Design the lead that takes 82 A rms from a cable lug on a power module's raised deck to a copper track inside, for 30,000 modules a year. From the M5 cable screw's axis and the heat-sink face, the deck is at z = 33 mm with the nut in a pocket below it, a slot 10.6 mm (along y) × 1.3 mm runs down at x = 5.4 mm to an 11.2 mm wide mouth at z = 27 mm, and the track's free area is at z = 5.2 mm, x = −1.7 to 6.9 mm, y = −5.2 to 2.7 mm. The plastic case is lowered over the lead once that is fixed to the track, another phase's bar passes at z = 9.5 to 10.5 mm below y = −7.4 mm and left of x = −1.5 mm, and the lead must stand 135 N of cable pull and daily warm-ups, in soft gel up to z = 16.5 mm.

A straight lead would pass the case's expansion on to its solder joint. Mine comes down the slot, steps 4.1 mm sideways in the gel, drops, and turns back under itself as a foot, so the bow can flex.

It is 1 mm ETP copper strip, formed in a progressive die with 1 mm inside bend radii and silver-plated.

The 10 mm wide pad stands upright while the case comes down, and is folded over the nut last. Tightening clamps lug, pad and nut with no plastic between them. The 6.6 × 6 mm hole ends 0.8 mm short of the bend.

Below the slot the leg widens to 12.6 mm, too wide for the mouth, so it cannot be pulled out. This shoulder stops 0.7 mm under the case and ends at z = 13 mm, 2.5 mm above the other phase's bar. It catches only after 0.7 mm of travel, which would strain the solder joint, so the leg is also bonded into the slot with epoxy.

The foot is 7 mm wide to fit the free track. That gives 82/7 = 12 A/mm², acceptable because the lead is short and soldered to a cooled track.

CAD program (build123d, mm):

```python
"""AC2 terminal, the second of the module's three AC leads, with its pad folded down.

The origin is the brief's, but x and y are reversed: the lead is fitted turned 180 degrees about z.
"""

from math import copysign
from build123d import *

BASE_L = 58.4
BASE_W = 48
BASE_T = 4
DECK_Z = 33
WELL_WALL = 1.2
PLAY = 0.1
POLE_X = 20
STRIP_T, PAD_W, PAD_NOSE, LEG_X, PAD_R = 1, 10, 5, 5.4, 0.4
HOLE_L, HOLE_W, PAD_GAP = 6.6, 6, 0.05
HOLE_X = 0.2  # keeps the hole clear of the fold
SHOULDER_W, SHOULDER_GAP = 12.6, 0.7  # below its slot a leg widens, and cannot be pulled out; the gap leaves room for the solder
AC_FOOT_W, AC_FOOT_Y, FOOT_L, DROP_X = 7, -1.5, 5.2, (10.5, 1.3, -10.6)  # AC1, AC2, AC3
RUN_Z = 10
AC2_JOG_Z = 13
JOG_R = 0.4
DETOUR_X = (-9, -1.5)
POCKET_H = 4.8
CERAMIC_T = 0.63
FOIL_T = 0.3
CERAMIC_Z = BASE_T + FOIL_T
TRACK_Z = CERAMIC_Z + CERAMIC_T
CHIP_Z = TRACK_Z + FOIL_T
BOSS_Z = DECK_Z - POCKET_H - WELL_WALL
ON_FLOOR = (Align.CENTER, Align.CENTER, Align.MIN)


def section(path, t):
    """Side view of a strip of thickness t along a centre line, bent to an inside radius of t."""
    with BuildSketch(Plane.XZ) as side:
        with BuildLine():
            FilletPolyline(*path, radius=1.5 * t)
        trace(line_width=t)
    return side.sketch


def jog(plane, low, high, bar, ends, shoulder=(0, 0)):
    """Outline of a strip that steps from one (middle, width) to another across a bar, which may stand out as a shoulder."""
    edges = [y + side * w / 2 for y, w in (low, high, shoulder) if w for side in (-1, 1)]
    left, right = min(edges), max(edges)
    with BuildSketch(plane) as outline:
        for (y, w), (start, end) in ((low, (ends[0], bar[1])), (((left + right) / 2, right - left), bar), (high, (bar[0], ends[1]))):
            with Locations((y, start)):
                Rectangle(w, end - start, align=(Align.CENTER, Align.MIN))
        if corners := outline.vertices().filter_by_position(Axis.Y, bar[0] - PLAY / 2, bar[1] + PLAY / 2):
            fillet(corners, JOG_R)
    return outline.sketch


def expansion_bow(leg, heel, foot_l=FOOT_L, t=STRIP_T):
    """Centre line from an upright leg, out and back, to the toe of a solder foot."""
    foot = CHIP_Z + t / 2
    return [(leg, RUN_Z), (heel, RUN_Z), (heel, foot), (heel + copysign(foot_l, leg - heel), foot)]


def terminal_path(seat, bow):
    """Centre line of a terminal about its screw: pad, leg, expansion bow and foot."""
    pad = seat + PAD_GAP + STRIP_T / 2
    return [(PAD_NOSE, pad), (-LEG_X, pad), *bow]


AC2_PATH = terminal_path(DECK_Z, expansion_bow(-LEG_X, -DROP_X[1]))
path = AC2_PATH
foot = (-AC_FOOT_Y, AC_FOOT_W)
run = None
jog_z = AC2_JOG_Z
roof = BOSS_Z

knee, pad, run = RUN_Z + 1.5 * STRIP_T, path[0][1], run or foot
with BuildPart() as strip:
    extrude(jog(Plane.YZ, run, (0, PAD_W), (jog_z, roof - SHOULDER_GAP), (knee, pad + STRIP_T), (0, SHOULDER_W)), 2 * LEG_X, both=True)
    extrude(jog(Plane((0, 0, knee), (0, 1, 0), (0, 0, -1)), foot, run, [x - POLE_X for x in DETOUR_X], (-BASE_L, LEG_X)), 3 * STRIP_T)
    with Locations((0, foot[0])):
        Box(2 * BASE_L, foot[1], knee - 3 * STRIP_T, align=ON_FLOOR)
    extrude(section(path, STRIP_T), BASE_W, both=True, mode=Mode.INTERSECT)
    fillet(strip.edges().filter_by(Axis.Z).group_by(Axis.X)[-1], PAD_R)
    with BuildSketch(Plane.XY.offset(pad)):
        with Locations((HOLE_X, 0)):
            SlotOverall(HOLE_L, HOLE_W)
    extrude(amount=STRIP_T, both=True, mode=Mode.SUBTRACT)

result = strip.part
```
